Below its plastic covers, a driverless vehicle needs a guard round the front that keeps feet and litter away from its wheels. Measure from the point on the floor under its centre.

- Envelope: the end is an arc of 660 mm radius. The sides are 450 mm out at the axle and 438 at the corners.
- Height: at least 25 mm off the floor; the panel above begins at 105.
- Chassis: pads at radius 657, with M4 threads 44 mm up, at 7° and 36° either side of straight ahead.
- Small angles of 5052 aluminium inside the sides tie them to the chassis; nothing of this may show outside.
- A rubber bumper strip, 12 mm high, is bonded on over the screws, 44 mm up. Its lead enters at 28.5° to the vehicle's left.
- A laser scanner, 608 mm straight ahead, looks out level, 72 mm up.
- Drive wheel: 250 mm across, axle 125 up. Raised by 15 mm, it must come off sideways.

1,000 a year.

The guard takes knocks, and spot welds hold the 5052 angles without a screw outside, so it is one strip of the same alloy, 3.04 mm thick. It is laser cut flat, rolled to the arc and bent at both corners. Between arc and corner a short straight remains, 12 mm long, for the press brake to grip.

It stands from 28 to 104 mm above the floor. Each side ends 85 mm ahead of the axle in a curve of 100 mm radius, which passes the raised tyre by 2 mm, so the guard stays on when a wheel is changed.

The four M4 holes are countersunk, because the bumper strip must lie flat over the heads. An 8 mm hole beside them takes its lead. The scanner gets a slit 84 × 7 mm at its own height: wide enough to look to both sides, too low for a finger.

CAD program (CadQuery, mm):

```python
"""Front skirt."""

import math
import cadquery as cq

HALF_W, BULGE = 450, 12  # half the width at the wheels; each side falls back by BULGE toward the corners
END_R = 660  # the ends are arcs about the upright line through the vehicle's centre
CORNER_X = HALF_W - BULGE
HEM = 28
SKIRT_T, SKIRT_TOP = 3.04, 104
WING_TIP, WING_R, SKIRT_CORNER_R, SKIRT_FLAT = 85, 100, 8, 12
SLIT, SLIT_Z = (84, 7), 72
BUMPER_Z = 44
SKIRT_SCREW_ANGLES, BUMPER_LEAD_ANGLE, BUMPER_LEAD_HOLE = (-36, -7, 7, 36), 28.5, 8  # under the bumper strip


def polar(r, angle):
    return r * math.cos(math.radians(angle)), r * math.sin(math.radians(angle))


def nose(r, angle):
    """A place r from the vehicle's centre, `angle` from straight ahead (-y) toward +x, the vehicle's left."""
    return polar(r, angle - 90)


SCREW, CLEAR = 4, 4.5
WING_START = (HALF_W - 0.4, -WING_TIP)
SKIRT_LEAD = SKIRT_FLAT + 5  # from the end of the rolled arc to the corner
SKIRT_HALF_ANGLE = math.degrees(math.asin(CORNER_X / END_R) - math.atan(SKIRT_LEAD / END_R))
SKIRT_CORNER = nose(math.hypot(END_R, SKIRT_LEAD), math.degrees(math.asin(CORNER_X / END_R)))
WING_WAY = (cq.Vector(*SKIRT_CORNER) - cq.Vector(*WING_START)).normalized()


def radial(angle, z, r=END_R):
    """An upright plane on the front arc that looks outward."""
    return cq.Workplane(cq.Plane((*nose(r, angle), z), xDir=(*polar(1, angle), 0), normal=(*nose(1, angle), 0)))


def wing_profile():
    """A skirt seen along the wheel axis, in (distance from the axle, height)."""
    centre = (WING_TIP + math.sqrt(WING_R**2 - (HEM - SKIRT_TOP + WING_R) ** 2), SKIRT_TOP - WING_R)
    far = END_R + 10
    tip_angle = 180 - math.degrees(math.asin((HEM - centre[1]) / WING_R))
    dx, dz = polar(WING_R, (tip_angle + 90) / 2)
    return (
        cq.Workplane(cq.Plane((0, 0, 0), xDir=(0, -1, 0), normal=(-1, 0, 0)))
        .moveTo(centre[0], SKIRT_TOP)
        .lineTo(far, SKIRT_TOP)
        .lineTo(far, HEM)
        .lineTo(WING_TIP, HEM)
        .threePointArc((centre[0] + dx, centre[1] + dz), (centre[0], SKIRT_TOP))
        .close()
    )


(x, y), back = nose(END_R, SKIRT_HALF_ANGLE), cq.Vector(*WING_START) - WING_WAY * 40
band = (
    cq.Workplane("XY")
    .moveTo(-x, y)
    .threePointArc((0, -END_R), (x, y))
    .lineTo(*SKIRT_CORNER)
    .lineTo(back.x, back.y)
    .lineTo(-back.x, back.y)
    .lineTo(-SKIRT_CORNER[0], SKIRT_CORNER[1])
    .close()
    .extrude(SKIRT_TOP + 1)
    .edges("|Z")
    .filter(lambda e: abs(e.Center().y - SKIRT_CORNER[1]) < 0.1)
    .fillet(SKIRT_CORNER_R + SKIRT_T)
    .faces("|Z")
    .shell(-SKIRT_T)
    .intersect(wing_profile().extrude(HALF_W + 10, both=True))
)

# seats of ISO 10642 heads, 2.24 * SCREW wide at the skirt's face; the tools start 1 mm outside it
for angle in SKIRT_SCREW_ANGLES:
    band = (
        band.copyWorkplane(radial(angle, BUMPER_Z, END_R + 1))
        .pushPoints([(0, 0)])
        .cskHole(CLEAR, 2.24 * SCREW + 2, 90, depth=6)
    )
band = (
    band.copyWorkplane(radial(BUMPER_LEAD_ANGLE, BUMPER_Z, END_R + 1))
    .pushPoints([(0, 0)])
    .hole(BUMPER_LEAD_HOLE, depth=6)
)

# the laser scanner looks out through this slit
slit = (
    cq.Workplane("XZ", origin=(0, 10 - END_R, SLIT_Z))
    .rect(*SLIT)
    .extrude(11)
    .edges("|Y")
    .fillet(SLIT[1] / 2 - 0.5)
)

result = band.cut(slit)
```
